Please design the turning hub of a robot's driven wheel. Axial sizes run outward from the inboard face of the inner bearing.

- Two bearings, 60 x 78 x 10 mm, at 0 to 10 and 12.5 to 22.5. Their outer rings turn with the hub.
- A ring gear, 99.9 mm outside, at 29 to 39, with six 4.5 mm holes on a 90 mm circle. It drives the wheel, and must be centred and screwed to the hub.
- A cover of 99.8 mm diameter follows it, from 39.
- An O-ring, 80 x 1.5 mm, seals the gear's inboard face.
- The tyre's rim has a bore of 104 mm, slides on from outside, and covers 11 to 45. Six M4 screws of its own fix it through the cover to the gear.
- At 5.5 to 7 the hub passes through an arch 92 mm wide in a sheet wall.

The tyre carries 100 N, centred at 27, and the peak torque is 10.8 N m. The gear room holds grease for life. We build 2,000 a year.

Everything here is round and on one axis, so the hub is turned from 6061 tube, then tapped and grooved on the mill.

Inside, both bearing seats are 77.97 mm, a press fit because the outer rings turn under load. A rib of 73 mm bore and 2.5 mm width stands between them and sets their distance. Further out a 100 mm bore takes the ring gear and centres the cover.

The face at 29 carries the gear. Six M4 threads, 12 mm deep, take its screws. The drive passes from the gear straight to the tyre's rim by the rim's own screws, so of the torque these threads carry only the bearings' drag; even the whole peak would put just 10.8 / 0.045 = 240 N on the six together. Inside these threads runs a groove 2 mm wide and 1.15 mm deep, which squeezes the 1.5 mm O-ring.

Outside, the inboard neck is 88 mm and leaves 2 mm a side in the arch, with a 5 mm wall over the bearing. From 11 the hub grows to 103.94 mm, on which the tyre's rim slides by hand. The wall round the gear is only 2 mm thick, but the gear fills it from inside and the rim backs it from outside.

CAD program (CadQuery, mm):

```python
"""Hub. z runs outward, and the inboard face of the inner bearing, the brief's datum, lies at z = 13."""

import math
import cadquery as cq

TYRE_W = 32
TYRE_X = 185
MOTOR_X = 145
GEAR_Z = 42
BEARING_OD = 78
BEARING_W = 10
BEARING_Z = (13, 25.5)
WHEEL_BORE = 104
HUB_D = WHEEL_BORE - 0.06
RING_D = 100
RING_PCD = 90
O_RING_ID = 80
O_GROOVE_W = 2
O_GROOVE_DEEP = 1.15
O_GROOVE_D = O_RING_ID + 2 * O_GROOVE_W
HUB_SEAT = BEARING_OD - 0.03
TYRE_Z = TYRE_X - MOTOR_X - TYRE_W / 2
HUB_Z, HUB_END, HUB_NECK, HUB_SHOULDER, HUB_TAP_DEEP = BEARING_Z[0], TYRE_Z + TYRE_W, 88, 73, 12


def polar(r, angle):
    return r * math.cos(math.radians(angle)), r * math.sin(math.radians(angle))


def half_section(points):
    """The outline (radius, z) of a turned piece."""
    return cq.Workplane("XZ").polyline(points).close()


def ring_section(inner, outer, z0, z1):
    return half_section([(inner / 2, z0), (outer / 2, z0), (outer / 2, z1), (inner / 2, z1)])


RING_SCREWS = [polar(RING_PCD / 2, 60 * k) for k in range(6)]


def o_ring_groove(z):
    """In a face at z that looks outward."""
    return ring_section(O_RING_ID, O_GROOVE_D, z - O_GROOVE_DEEP, z)


HUB_OUTSIDE = [(HUB_NECK / 2 - 0.5, HUB_Z), (HUB_NECK / 2, HUB_Z + 0.5), (HUB_NECK / 2, TYRE_Z), (HUB_D / 2, TYRE_Z), (HUB_D / 2, HUB_END - 0.5), (HUB_D / 2 - 0.5, HUB_END)]
HUB_OUTBOARD = [(RING_D / 2 + 0.5, HUB_END), (RING_D / 2, HUB_END - 0.5), (RING_D / 2, GEAR_Z), (HUB_SEAT / 2 + 0.5, GEAR_Z), (HUB_SEAT / 2, GEAR_Z - 0.5), (HUB_SEAT / 2, BEARING_Z[1]), (HUB_SHOULDER / 2, BEARING_Z[1])]
HUB_INBOARD = [(HUB_SHOULDER / 2, HUB_Z + BEARING_W), (HUB_SEAT / 2, HUB_Z + BEARING_W), (HUB_SEAT / 2, HUB_Z + 0.5), (HUB_SEAT / 2 + 0.5, HUB_Z)]

hub = (
    half_section(HUB_OUTSIDE + HUB_OUTBOARD + HUB_INBOARD)
    .revolve(360, (0, 0), (0, 1))
    .cut(o_ring_groove(GEAR_Z).revolve(360, (0, 0), (0, 1)))
    .copyWorkplane(cq.Workplane("XY", origin=(0, 0, GEAR_Z)))
    .pushPoints(RING_SCREWS)
    .hole(4, HUB_TAP_DEEP)
)

result = hub
```
